A toy triceratops needs a neck frill that swings 97° forward on a pin to become the spoiler of a car. The 2.5 mm pin, 47.4 mm long with a 3.4 mm head and, at its other end, a knurl raised 0.1 mm a side, must be held by the frill and goes in from the right; the skull's hinge parts fill the 35 mm in the middle of it and end each side in a washer 7.2 mm across that slides but cannot turn, with notches 0.55 mm deep and 35° flanks for both positions, pressed outward by 18 N. Upright, the frill must rest on the skull's crown, about 14.5 mm from the pin; as a spoiler it must stay below 55 mm, with the pin 29 mm above the floor, and no wider than the wheels, at 77 mm. If a child folds a foreleg first, its knee must lift the frill out of its click and not jam; yearly need is 100,000.

Seen from the front, the frill is a broad plate between two deep fins; in solid plastic the fins would sink and weigh too much. It is one ABS injection moulding, pulled front to back, with a side pin for each knuckle's bore. The plate is 1.5 mm thick, dished, with a raised rim. Each fin is hollowed from both sides and leaves a 1.5 mm web between.

Two knuckles, 7.2 mm across and 6.7 mm long, stand 35 mm apart and take the pin. The left bore is 2.47 mm and grips it. The right one clears the shank and sinks the head. A ridge 0.45 mm high on each inner face clicks into the washer.

The arch under the plate closes on the skull's crown, so the skull is the upright stop. Over the fins the frill is about 65 mm wide, inside the wheels, and as a spoiler its fins reach 49.5 mm above the floor.

Each fin's heel ends just below the pin, about 7 mm from it. There the knee has enough leverage to push the frill out of its notch.

The part in build123d (millimetres):

```python
"""Frill. The frill, which is the car's spoiler: a dished plate between two hollow fins, on two knuckles.
The origin is on the pin's axis, midway between the knuckles. x runs to the animal's left, y to the frill's back,
z up along the fins; when the frill is upright on the animal, z leans 32 degrees back from the body's vertical."""

import math
from itertools import combinations
from build123d import *

WALL = 1.5
DRAFT, BORE_DRAFT, SHUT_OFF = 1, 0.7, 3  # degrees; the last where the halves of a mould meet
BEVEL = 0.6  # on the edges of the facets, in place of a round
X = Vector(1, 0, 0)
Y = Vector(0, 1, 0)
RAMP = 35
FRILL_PIN = (2.5, 47.4, 3.4, 0.8)
GRIP = 0.03
PIN_PLAY = 0.3
FRILL_PIN_X = -23.3  # under its head
RIDGE_HIGH = 0.45
RIDGE_TIP = 0.4
FRILL_EDGE = [(0, 29.6), (10, 28.4), (19.2, 25.2)]
FRILL_ARCH, FRILL_POST = [(0, 14.6), (7.5, 13.8), (14.6, 11.6)], [(16.6, 9.6), (16.6, 4.8), (17.5, 4), (17.5, 1)]
DISH_SAG, DISH_Y, DISH_LEAN = 1.4, -1.3, 0.07  # of its face
RIM_WIDE, RIM_HIGH = 1.7, 1.1
FRILL_BOSS = [(0, 0.4, 24.6), (8, 0, 22.6), (15.4, -0.9, 16), (0, -1.1, 18.6), (7, -1.3, 17.8), (0, -1.2, 12), (6, -1.1, 12), (12.5, -0.9, 14)]
SPOILER_RIDGE = [(0, 2.8, 28.4), (0, 3.2, 21), (11, 2.3, 19), (16, 0.9, 16.4), (0, 2, 17.4), (16, 1.2, 24)]
FIN_TIP = (8, 31.4)
FIN_OUTER = [FIN_TIP, (4.8, 29.5), (3.8, 21.4), (5.1, 17.5), (0.8, 8.3), (1.3, 3.8), (4.4, 0.9), (6.4, -3.1), (8, -3.2), (12.2, -0.2), (10.8, 4.5), (12.1, 20)]
FIN_INNER = [FIN_TIP, (-1.8, 25.4), (-1.4, 22), (-1.4, 11), (-2.2, 2), (2.4, 0.6), (6.4, 5), (12.2, 21.8)]
FIN_WEB = [(7.2, 31, 31), (8.4, 28.5, 28.5), (8.4, 21.5, 21.5), (6.4, 19, 19), (4.6, 9, 8.1), (1.3, 6.8, 5.9), (1.8, 3.8, 3.8), (2.9, 1.8, 1.8)]
FIN_INNER_X, FIN_X, FIN_FLARE, FIN_PARTING = 18.4, 30.2, 0.075, 8
KNUCKLE_D, KNUCKLE_X = 7.2, (17.5, 24.2)
KNUCKLE_POINT, KNUCKLE_POINT_X = (3, -3.4), 21.2  # its outer half is drawn to a point


def slope(angle):
    return math.tan(math.radians(angle))


def both(points):
    """The points, and their like on the other side of the middle."""
    return [*points, *((-p[0], *p[1:]) for p in reversed(points) if p[0])]


def level(outline, x):
    """An outline (y, z) as corners at x."""
    return [(x, *p) for p in outline]


def prism(outline, axis, start, end):
    """A polygon in the other two coordinates, drawn out along an axis."""
    k = list(axis).index(1)
    face = Face(Wire.make_polygon([(*p[:k], start, *p[k:]) for p in outline]))
    return Solid.extrude(face, axis * (end - start))


def rod(at, d, start, end, draft=0.0):
    """A cylinder along x about (y, z), d across at its start; it narrows by draft."""
    plane, length = Plane((start, *at), z_dir=X * math.copysign(1, end - start)), abs(end - start)
    return Solid.make_cone(d / 2, d / 2 - length * slope(draft), length, plane) if draft else Solid.make_cylinder(d / 2, length, plane)


def wedge(tip_x, tip_wide, high, ys):
    """A detent's tooth or notch, which points along x and runs along y. high is negative if it points to -x."""
    tip, root = tip_wide / 2, tip_wide / 2 + abs(high) / slope(RAMP)
    return prism([(tip_x - high, -root), (tip_x, -tip), (tip_x, tip), (tip_x - high, root)], Y, *ys)


def hull(corners):
    with BuildPart() as lump:
        ConvexPolyhedron(corners)
    return lump.solid()


def outlines(planes):
    """The outline of each face of the convex body behind these planes (normal, distance)."""
    faces = []
    for normal, distance in planes:
        on = Plane(normal * distance, z_dir=normal)
        ring = [tuple(on.from_local_coords((u, v, 0))) for u, v in ((-300, -300), (300, -300), (300, 300), (-300, 300))]
        for other, limit in planes:
            if other is not normal and ring:
                a, b, c = other
                high, kept = [a * p[0] + b * p[1] + c * p[2] - limit for p in ring], []
                for p, q, hp, hq in zip(ring, ring[1:] + ring[:1], high, high[1:] + high[:1]):
                    kept += [p] * (hp <= 1e-7)
                    if min(hp, hq) < -1e-7 and max(hp, hq) > 1e-7:
                        kept.append(tuple(u + (v - u) * hp / (hp - hq) for u, v in zip(p, q)))
                ring = kept
        faces.append([p for p, q in zip(ring, ring[1:] + ring[:1]) if math.dist(p, q) > 1e-5])
    return faces


def block(corners, pull, foot, inset=0.0, bevel=BEVEL):
    """A faceted lump with these corners, on drafted sides that run back against the pull to the level foot.
    Its edges are bevelled. With inset: the room that a wall of that thickness leaves in it."""
    corners, base, planes = [Vector(p) for p in corners], foot * sum(pull), []
    for face in hull(corners + [p - pull * (p.dot(pull) - base) for p in corners]).faces():
        normal = face.normal_at()
        if abs(normal.dot(pull)) < slope(DRAFT):
            normal = ((normal - pull * normal.dot(pull)).normalized() + pull * slope(DRAFT)).normalized()
        if normal.dot(pull) > 0 and all((normal - n).length > 1e-4 for n, _ in planes):
            planes.append((normal, max(normal.dot(p) for p in corners) - inset))
    floor = [(-pull, inset - base)]
    if bevel and not inset:
        for ((m, _), a), ((n, _), b) in combinations(zip(planes, outlines(planes + floor)), 2):
            edge = [p for p in a if any(math.dist(p, q) < 1e-4 for q in b)]
            if len(edge) == 2 and math.dist(*edge) > 2 * bevel and m.get_angle(n) > 25:
                between = (m + n).normalized()
                planes = planes + [(between, between.dot(Vector(edge[0])) - bevel / 2 * slope(min(m.get_angle(n), 100) / 2))]
    return Solid(Shell([Face(Wire.make_polygon(ring)) for ring in outlines(planes + floor) if len(ring) > 2])).fix()


def dish(front, back):
    """The frill's dished plate, between two distances behind its face."""
    low, high = -40, 70
    with BuildPart() as plate:
        with BuildSketch(Plane.XY.offset(low)):
            with BuildLine():
                face = [(x, DISH_Y + DISH_LEAN * low - DISH_SAG * bool(x)) for x in (-20, 0, 20)]
                arcs = [ThreePointArc(*((x, y + depth) for x, y in face)) for depth in (front, back)]
                for end in (0, 1):
                    Line(arcs[0] @ end, arcs[1] @ end)
            make_face()
        extrude(amount=high - low, dir=(0, DISH_LEAN, 1))
    return plate.solid()


def frill_outline(lower=0.0):
    """The frill as seen from the front; lower drops its top edge."""
    edge = [(x, z - lower) for x, z in FRILL_EDGE]
    side = [edge[-1], (edge[-1][0], FRILL_POST[-1][1]), *FRILL_POST[::-1], FRILL_ARCH[-1]]
    with BuildPart() as outline:
        with BuildSketch(Plane.XZ):
            with BuildLine():
                for bow in (edge, FRILL_ARCH):
                    Spline(*((-x, z) for x, z in bow[:0:-1]), *bow)
                Polyline(*side)
                Polyline(*((-x, z) for x, z in side))
            make_face()
        extrude(amount=10, both=True)
    return outline.solid()


def fin_slab(faces):
    """A body across a fin, from rows of y, the x of its inner side, and the x of its outer side beyond the fin's flare."""
    return hull([(x, y, z) for y, inner, outer in faces for z in (-40, 70) for x in (inner, FIN_X + FIN_FLARE * z + outer)])


def fin_inner_x(y):
    return FIN_INNER_X + slope(SHUT_OFF) * y


def web_line(behind):
    """The line of a fin's web at a depth behind its front, carried on past its top."""
    line = [(y + behind, front + (back - front) * behind / WALL) for y, front, back in FIN_WEB]
    return [(line[0][0], 70), *line]


def fin_trough_side(y):
    return slope(SHUT_OFF) * y - 1.9


def fin_troughs():
    """The hollow in the front of a fin, and that in its back."""
    front = prism([(-20, 70), *web_line(0), (-20, FIN_WEB[-1][1])], X, 0, 50)
    back = prism([(20, 70), *web_line(WALL), (-20, FIN_WEB[-1][1]), (-20, -40), (20, -40)], X, 0, 50)
    return [front.intersect(fin_slab([(y, fin_inner_x(y) + 1.4, -1.55 - slope(DRAFT) * y) for y in (-20, 20)]))[0],
            back.intersect(fin_slab([(y, FIN_INNER_X + 2.05 - slope(DRAFT) * y, fin_trough_side(y)) for y in (-20, 20)]))[0]]


def frill_holes():
    """The left knuckle grips the pin's knurl; the right one lets it pass, and takes its head."""
    (d, _, head, _), (inner, outer) = FRILL_PIN, KNUCKLE_X
    passing = rod((0, 0), d + PIN_PLAY, 1 - inner, -outer, -BORE_DRAFT).fuse(rod((0, 0), head + PIN_PLAY, FRILL_PIN_X, -outer - 1))
    return [rod((0, 0), d - GRIP, inner - 1, outer + 1), passing]


with BuildPart() as frill:
    add(prism(FIN_OUTER, X, 25, 40))
    add(prism(FIN_INNER, X, 15, 25))
    add(prism(web_line(0)[1:] + web_line(WALL)[:0:-1], X, 15, 40).intersect(prism([FIN_TIP, (-5, FIN_TIP[1]), (-5, -5), (20, -5), (20, 11)], X, 0, 50)))
    add(fin_slab([(y, fin_inner_x(y), -slope(DRAFT) * abs(y - FIN_PARTING)) for y in (-5, FIN_PARTING, 15)]), mode=Mode.INTERSECT)
    add(fin_troughs(), mode=Mode.SUBTRACT)
    with BuildPart() as knuckle:
        add(rod((0, 0), KNUCKLE_D, *KNUCKLE_X))
        chamfer(knuckle.edges().filter_by(GeomType.CIRCLE).sort_by(Axis.X)[-1], 0.7)
        point = [(0.2, 0.03 - KNUCKLE_D / 2), KNUCKLE_POINT, (KNUCKLE_D / 2 - 0.05, -0.4), (0, 0)]
        add(hull([*level(point, KNUCKLE_POINT_X + 0.1), (KNUCKLE_POINT_X, 0, 0), *level(point, KNUCKLE_X[1] - 0.7), *level([(0.8 * y, 0.8 * z) for y, z in point], KNUCKLE_X[1] - 0.05)]))
        add(wedge(KNUCKLE_X[0] - RIDGE_HIGH, RIDGE_TIP, -RIDGE_HIGH, (-5, 5)).intersect(rod((0, 0), KNUCKLE_D - 0.4, 0, 30)))
    r, end, low = KNUCKLE_D / 2, KNUCKLE_X[1], FIN_WEB[-1][1]
    add(prism([(FIN_INNER_X + 1, low), (FIN_INNER_X + 1, r), (end - 0.7, r), (end, r - 0.7), (end, low)], Y, 0, 3.3))  # the knuckle's neck
    add(prism([(-1.4, low), (-1.4, r), (0, r), (0, low)], X, KNUCKLE_X[0] + 0.3, FIN_INNER_X + 1))
    mirror(about=Plane.YZ)
    add(frill_outline().intersect(dish(0, WALL)))
    add(frill_outline().cut(frill_outline(RIM_WIDE)).intersect(dish(-RIM_HIGH, 0.5)))
    add(block(both(FRILL_BOSS), -Y, 5, bevel=0).intersect(dish(-5, 0.7))[0].intersect(frill_outline()))
    add(block(both(SPOILER_RIDGE), Y, -5, bevel=0).intersect(dish(0.8, 9)))
    add(frill_holes(), mode=Mode.SUBTRACT)

result = frill.part
```
